In a pan-tilt joint, one of these brackets holds the pan servo on the chassis and another holds the tilt servo on the pan horn. From the centreline (x = 0), the back's outer face (y = 0) and the foot's outer face (z = 0), the servo's ears rest at z = 32 on M3 screws at x = ±24.75, y = 10 and 20; its case runs from x = -20 to 20, starts at y = 5 and hangs 27.5 mm below the ears. The back takes a horn pattern (8 mm hole, four M3 on a 14 mm circle) at x = 0, z = 13.2 and at x = ±10.5, z = 23.7, plus 4 mm chassis holes at x = ±24, z = 13.3 and 23.3, while the foot takes two sets of five M3 holes, one central and four on a 14 mm circle, at x = ±10, y = 15, with 2.1 mm high screw heads under the servo. A knock of 9 N acts along y, 85 mm above the ears; 40,000 are needed a year, for indoor use.

All the faces are flat and square to each other, so one blank of 5052-H32 sheet, bent three times in a progressive die, gives the back, the foot and two tabs for the ears. The middle horn pattern's lowest screw hole, at z = 6.2, ends 0.6 mm from the foot's bend, which would pull it oval. That hole must be punched after the foot is bent, while the back still lies flat in the strip.

The tabs decide the thickness. The knock puts 9 × 85 = 765 N·mm into them. Each is 8.3 mm wide and keeps 5.1 mm beside a screw hole. At 2 mm thick that gives 113 MPa, against a yield of about 193 MPa; 1.5 mm would give 200 MPa.

Slots 2.2 mm wide part the tabs from the middle of the back. A 37 mm tongue therefore stays flat between them and carries the top screws of the two upper horn patterns, at z = 30.7. The inside bend radius is 2 mm, one thickness.

The foot's inner face lies at z = 2 and the servo's underside at 4.5, so the 2.1 mm screw heads clear it by 0.4 mm. The foot is 26 mm deep, which leaves 2.4 mm of metal outside its last holes.

CAD program (CadQuery, mm):

```python
"""Servo bracket."""

import math
import cadquery as cq

SHEET = 2
BEND_R = 2  # one thickness, the least for 5052
BEND_OUT = BEND_R + SHEET
HORN_PCD, PATTERN_HOLE, M3_HOLE = 14, 8, 3.2
PLATE_W, PLATE_H, CORNER_R, NOTCH_R = 58, 36, 3, 1
FLANGE_W, WING_Z = 42, 7.5
FLANGE_DEPTH = 26
TONGUE_W, SLOT_W, SLOT_Z, SLOT_R = 37, 2.2, 26.4, 0.5
TAB_Z, TAB_DEPTH = 32, 25.5
TAB_W = (PLATE_W - TONGUE_W) / 2 - SLOT_W
PATTERN_PITCH, PATTERN_Z = 21, 23.7
PAN_SEAT_Z = PATTERN_Z - PATTERN_PITCH / 2
PATTERNS = [(-PATTERN_PITCH / 2, PATTERN_Z), (PATTERN_PITCH / 2, PATTERN_Z), (0, PAN_SEAT_Z)]
WING_HOLE, WING_PITCH, WING_HOLES_Z = 4, (48, 10), 18.3
AXIS_Y = 15  # from the plate's outer face to the servo's axis
SHAFT_OFFSET = 10
EAR_PITCH = (49.5, 10)


def level(z):
    return cq.Workplane("XY", origin=(0, 0, z))


def polar(radius, degrees):
    return radius * math.cos(math.radians(degrees)), radius * math.sin(math.radians(degrees))


def grid(pitch, x=0, y=0):
    return [(x + i * pitch[0] / 2, y + k * pitch[1] / 2) for i in (-1, 1) for k in (-1, 1)]


def cross(x=0, y=0, turn=0):
    """The four screws of a horn pattern."""
    return [(x + u, y + v) for u, v in (polar(HORN_PCD / 2, turn + 90 * k) for k in range(4))]


FLANGE_HOLES = [p for x in (-SHAFT_OFFSET, SHAFT_OFFSET) for p in [(x, AXIS_Y), *cross(x, AXIS_Y)]]
TAB_HOLES = grid(EAR_PITCH, 0, AXIS_Y)

bend_top = TAB_Z - BEND_OUT
tab_x = (PLATE_W - TAB_W) / 2

# Plate, with wings, tongue and relief slots
side = [
    (FLANGE_W / 2, BEND_OUT),
    (FLANGE_W / 2, WING_Z),
    (PLATE_W / 2, WING_Z),
    (PLATE_W / 2, bend_top),
    (TONGUE_W / 2, bend_top),
    (TONGUE_W / 2, PLATE_H),
]
slots = (
    cq.Workplane("XZ")
    .pushPoints([(x * (TONGUE_W + SLOT_W) / 2, bend_top) for x in (-1, 1)])
    .rect(SLOT_W, 2 * (bend_top - SLOT_Z))
    .extrude(-SHEET)
    .edges("|Y")
    .fillet(SLOT_R)
)
plate = (
    cq.Workplane("XZ")
    .polyline(side + [(-x, z) for x, z in reversed(side)])
    .close()
    .extrude(-SHEET)
    .edges("|Y and >Z")
    .fillet(CORNER_R)
    .edges("|Y")
    .edges("<X or >X")
    .edges("<Z")
    .fillet(CORNER_R)
    .edges("|Y")
    .edges(cq.selectors.BoxSelector((-FLANGE_W / 2 - 1, -1, WING_Z - 0.1), (FLANGE_W / 2 + 1, SHEET + 1, WING_Z + 0.1)))
    .fillet(NOTCH_R)
    .cut(slots)
    .pushPoints(PATTERNS)
    .circle(PATTERN_HOLE / 2)
    .cutBlind(-SHEET)
    .pushPoints([p for x, z in PATTERNS for p in cross(x, z)])
    .circle(M3_HOLE / 2)
    .cutBlind(-SHEET)
    .pushPoints(grid(WING_PITCH, 0, WING_HOLES_Z))
    .circle(WING_HOLE / 2)
    .cutBlind(-SHEET)
)

# Flange
flange_bend = (
    level(BEND_OUT)
    .pushPoints([(0, SHEET / 2)])
    .rect(FLANGE_W, SHEET)
    .revolve(90, (0, BEND_OUT, 0), (1, BEND_OUT, 0))
)
flange = (
    level(0)
    .pushPoints([(0, (BEND_OUT + FLANGE_DEPTH) / 2)])
    .rect(FLANGE_W, FLANGE_DEPTH - BEND_OUT)
    .extrude(SHEET)
    .edges("|Z and >Y")
    .fillet(CORNER_R)
    .pushPoints(FLANGE_HOLES)
    .circle(M3_HOLE / 2)
    .cutBlind(SHEET)
)

# Tabs for the servo's ears
tab_bends = (
    level(bend_top)
    .pushPoints([(-tab_x, SHEET / 2), (tab_x, SHEET / 2)])
    .rect(TAB_W, SHEET)
    .revolve(90, (0, BEND_OUT, 0), (-1, BEND_OUT, 0))
)
tabs = (
    level(TAB_Z)
    .pushPoints([(x, (BEND_OUT + TAB_DEPTH) / 2) for x in (-tab_x, tab_x)])
    .rect(TAB_W, TAB_DEPTH - BEND_OUT)
    .extrude(-SHEET)
    .edges("|Z and >Y")
    .fillet(CORNER_R)
    .pushPoints(TAB_HOLES)
    .circle(M3_HOLE / 2)
    .cutBlind(-SHEET)
)

result = plate.union(flange_bend).union(flange).union(tab_bends).union(tabs)
```
